A spin rinse dryer of about 72 kg stands on a frame of 40 × 40 mm slotted rails. This part is the upright at each rear corner.

Heights are from its lower end:
- Below: a levelling foot, whose M8 stud reaches 30 mm in.
- On top, at 600: a rail lies across the end, held by an M8 screw on the upright's axis.
- At 255 and 495: the ends of two cross rails butt against its inner side. At 255 a side rail butts against its front. Each rail end is 40 × 40, tapped M8 in its centre, and takes a button-head screw with a 5 mm hexagon socket.
- M6 slot nuts hold a gusset bracket under the upper cross rail, with its screw at 453 on the inner side. On the right upright they also hold a 200 mm channel on the rear, with screws at 175 and 335. It covers the rear from 155 to 355, so it goes on after the side rail's screw is tight.
- Load: 355 N, when the machine rocks on two feet.
- Clean room, wiped daily. 300 a year.

The joints decide this part, not the load: 355 N on the 600 mm² or so left at the cross holes is about 0.6 MPa. So I use the same 40 × 40 slot-8 aluminium profile as the rails, sawn to 600 mm. Its slots hold the heads of the rails' screws and take the bracket nuts at any height.

The profile's 6.8 mm core is already the tapping size for M8. Both ends are tapped 35 mm deep, which takes the foot's 30 mm stud and the top rail's screw with no added plates.

A screw head inside a slot can be reached only from the far side. Cross holes therefore run right through: 7 mm at 255 and 495 for the cross rails, and 6.5 mm at 255 from front to rear for the side rail. Both pass a 5 mm key, which measures 5.8 mm over its corners. The hole pattern is symmetrical from side to side, so one part serves left and right.

The part in build123d (millimetres):

```python
"""Rear leg."""

import functools
from build123d import *

X, Y, Z = Vector(1, 0, 0), Vector(0, 1, 0), Vector(0, 0, 1)
BAR, BAR_R, SLOT, LIP, SLOT_WIDE, SLOT_DEEP, CORE = 40, 4, 8.2, 4.5, 20, 12.25, 6.8
CORE_TAP = 35
KEY_HOLE = {"X": 7, "Y": 6.5}
STAND_D = 600
LEG_Z, LOW_Z, CROSS_Z, HIGH_Z = 45, 320, 560, 685  # legs' feet; tops of low, rear cross and upper rails
STEP_Y = 248
REAR_LEG_Y = STAND_D - BAR / 2
CROSS_RAILS = [(REAR_LEG_Y, LOW_Z - BAR / 2), (REAR_LEG_Y, CROSS_Z - BAR / 2), (STEP_Y + BAR / 2, LOW_Z - BAR / 2), (BAR / 2, LOW_Z - BAR / 2)]
LOW = (Align.CENTER, Align.CENTER, Align.MIN)


def aim(at, way, x=None):
    return Plane(origin=at, x_dir=x, z_dir=way).location


def drill(d, depth, mouths, way=-Z):
    with Locations(*[aim(p, way) for p in mouths]):
        Cylinder(d / 2, depth, align=LOW, mode=Mode.SUBTRACT)


def stand_section(length, tapped=(), keys_x=(), keys_y=()):
    """Along z. Tapped ends take M8; the cross holes let a key reach the screw heads that lie in its slots."""
    half = BAR / 2
    flank = [(SLOT / 2, half + 1), (SLOT / 2, half - LIP), (SLOT_WIDE / 2, half - LIP), (SLOT_WIDE / 2, SLOT_WIDE / 2 + 2), (half - SLOT_DEEP - 2, half - SLOT_DEEP)]
    with BuildPart() as part:
        with BuildSketch():
            RectangleRounded(BAR, BAR, BAR_R)
            with PolarLocations(0, 4):
                Polygon(*flank[::-1], *[(-x, y) for x, y in flank], align=None, mode=Mode.SUBTRACT)
            with GridLocations(29.5, 29.5, 2, 2):
                Rectangle(5.5, 5.5, mode=Mode.SUBTRACT)
            Circle(CORE / 2, mode=Mode.SUBTRACT)
        extrude(amount=length)
        for end in tapped:
            drill(8, CORE_TAP, [(0, 0, end * length)], -Z if end else Z)
        for z in keys_x:
            drill(KEY_HOLE["X"], BAR, [(-half, 0, z)], X)
        for z in keys_y:
            drill(KEY_HOLE["Y"], BAR, [(0, -half, z)], Y)
    return part.part


@functools.cache
def make_rear_leg():
    return stand_section(HIGH_Z - BAR - LEG_Z, (0, 1), [z - LEG_Z for y, z in CROSS_RAILS[:2]], [LOW_Z - BAR / 2 - LEG_Z])


result = make_rear_leg()
```
